We need a holder for an M18 x 1 proximity switch that tells a packing machine when its gripper's jaws stand ready.

It goes on the flat front face of a steel frame, on two M4 screws, one 18 mm above the other. Take the point midway between them as datum. The frame ends 13 mm to the right of it. The switch's axis is square to the frame, 45.5 mm to the right of the datum and normally 2 mm above it, and two nuts of 24 mm across flats hold the switch.

A steel flag on the moving lever sweeps past 9 mm in front of the frame's face, over the switch and the screws. Each screw head with its washer is 5 mm high. To set the switching point, the fitter must be able to put the switch anywhere from 4 mm above the datum to 4 mm below it.

The only load is the switch and its cable. Make 120 a year.

The flag decides the thickness. Of the 9 mm in front of the frame, screw head and washer take 5. A 2 mm plate leaves 2 mm of air under the flag and is ample for a switch and its cable. It stays flat, since the switch already points square to the frame, so laser cutting S235 sheet does the whole job, followed by tumbling and zinc plating.

The foot is 26 × 40 mm and ends flush with the frame's right edge. From there the plate tapers to a nose of 12.5 mm radius round an 18.5 mm hole. That leaves a 3.25 mm rim, which the switch's nuts clamp from both sides. The hole lies clear of the frame, so the barrel can pass behind it.

Two upright slots, 13.5 × 5 mm, let the bracket slide 4.75 mm either way on its M4 screws. On the 18 mm pitch they still leave 4.5 mm of metal between them.

The part in FreeCAD (millimetres):

```python
"""Sensor bracket.

The origin is the middle of the foot's back face, normally 2 mm above the datum between the screws; Y is up and Z points away from the frame.
RAIL_X and SENSOR_AT are places on the whole frame; only the 45.5 mm between them across the frame is used here.
"""

import math
import FreeCAD as App
import Part
from FreeCAD import Vector

RAIL_X = 68.5
RAIL_TAP_PITCH = 18
BRACKET_W, BRACKET_H, BRACKET_END_R = 26, 40, 12.5
BRACKET_T = 2
SENSOR_AT, SENSOR_D = (114, 44), 18.5  # takes an M18 x 1 proximity switch
SLOT_L, SLOT_W = 13.5, 5


def polar(radius, angle, centre=Vector()):
    return centre + Vector(radius * math.cos(math.radians(angle)), radius * math.sin(math.radians(angle)), 0)


def bearing_of(a, b):
    return math.degrees(math.atan2(b.y - a.y, b.x - a.x))


def touch(point, centre, radius, side):
    """Where a line from the point touches the circle; side 1 is anticlockwise from the point, seen from the centre."""
    return polar(radius, bearing_of(centre, point) + side * math.degrees(math.acos(radius / point.distanceToPoint(centre))), centre)


def pair(pitch, centre=Vector(), angle=0):
    return [polar(side * pitch / 2, angle, centre) for side in (-1, 1)]


def upright_slot(centre):
    r, h = SLOT_W / 2, (SLOT_L - SLOT_W) / 2
    top_right, top_left = centre + Vector(r, h, 0), centre + Vector(-r, h, 0)
    bottom_left, bottom_right = centre + Vector(-r, -h, 0), centre + Vector(r, -h, 0)
    wire = Part.Wire([
        Part.Arc(top_right, centre + Vector(0, h + r, 0), top_left).toShape(),
        Part.makeLine(top_left, bottom_left),
        Part.Arc(bottom_left, centre + Vector(0, -h - r, 0), bottom_right).toShape(),
        Part.makeLine(bottom_right, top_right),
    ])
    return Part.Face(wire).extrude(Vector(0, 0, BRACKET_T))


def bracket_plate():
    eye, right = Vector(SENSOR_AT[0] - RAIL_X, 0, 0), BRACKET_W / 2
    top, bottom = Vector(right, BRACKET_H / 2, 0), Vector(right, -BRACKET_H / 2, 0)
    nose = [touch(bottom, eye, BRACKET_END_R, 1), polar(BRACKET_END_R, 0, eye), touch(top, eye, BRACKET_END_R, -1)]
    sides = Part.makePolygon([nose[2], top, Vector(-right, top.y, 0), Vector(-right, bottom.y, 0), bottom, nose[0]])
    outline = Part.Wire([Part.Arc(*nose).toShape()] + sides.Edges)
    plate = Part.Face(outline).extrude(Vector(0, 0, BRACKET_T))
    holes = [Part.makeCylinder(SENSOR_D / 2, BRACKET_T, eye)]
    holes += [upright_slot(centre) for centre in pair(RAIL_TAP_PITCH, angle=90)]
    return plate.cut(holes)


result = bracket_plate()
Part.show(result)
```
